- This winding carries one breaker pole's whole 80 A. On a short circuit it must pull a steel plunger at between 240 and 400 A.
- Datum: the plunger's axis, and the underside of the steel yoke's upper leg.
- Inside it stands a bobbin, 9 mm across.
- The yoke's front wall is 9 mm ahead of the axis, its top corner cut by 2.5 x 4.1 mm. Its legs are 15.3 mm apart at the front and 16.4 mm at the rear. The upper leg ends 4.3 mm behind the axis.
- It joins two upright copper faces, both 8.7 mm behind the axis. The lower face runs from 9 mm left to 1 mm right and ends 12.2 mm below the datum. The upper one is 11 mm wide, central, and starts 4.1 mm below.
- Turns must not short.
- The pole may lose 7 W in all.
- Yearly need: 200,000.

Heat and room decide this winding. Three turns give 3 × 240 = 720 ampere-turns at the lower limit and 1200 at the upper. A fourth would make it 4 × 4.2 + 3.8 = 20.6 mm high, too much for the yoke.

The wire is 3.8 mm copper ETP, 11.3 mm². About 145 mm of it has 0.0175 × 0.145 / 11.3 = 0.22 milliohm and loses 80² × 0.00022 = 1.4 W of the 7 W.

It is wound on a mandrel to 9.8 mm inside and 17.4 mm outside. That leaves 0.4 mm round the bobbin and 0.3 mm to the yoke's front wall. The 4.2 mm pitch keeps 0.4 mm between turns, and varnish insulates them once the ends are welded.

Three whole turns bring both 8 mm tails to the rear, flat against the two copper faces. The left-hand winding sends the lower tail left, where its plate lies. The top end rises behind the short upper leg.

The model, in CadQuery:

```python
"""Coil. The origin lies on the plunger's axis, level with the lower tail's centre, 14.2 mm below the underside
of the yoke's upper leg; +X points to the rear, +Y to the left."""

import cadquery as cq

COIL_R = 6.8
COIL_WIRE = 3.8
COIL_PITCH = 4.2
COIL_TURNS = 3
COIL_TAIL = 8

wire = COIL_WIRE
radius = COIL_R
pitch = COIL_PITCH
turns = COIL_TURNS
legs = (COIL_TAIL, COIL_TAIL)

helix = cq.Wire.makeHelix(pitch, pitch * turns, radius, lefthand=True)
winding = (
    cq.Workplane("XZ", origin=(radius, 0, 0))
    .circle(wire / 2)
    .sweep(cq.Workplane(obj=helix), isFrenet=True)
)

lower_leg = (
    cq.Workplane("XZ", origin=(radius, 0, 0))
    .circle(wire / 2)
    .extrude(-legs[0])
)
upper_leg = (
    cq.Workplane("XZ", origin=(radius, 0, pitch * turns))
    .circle(wire / 2)
    .extrude(legs[1])
)

result = winding.union(lower_leg).union(upper_leg, tol=1e-3)
```
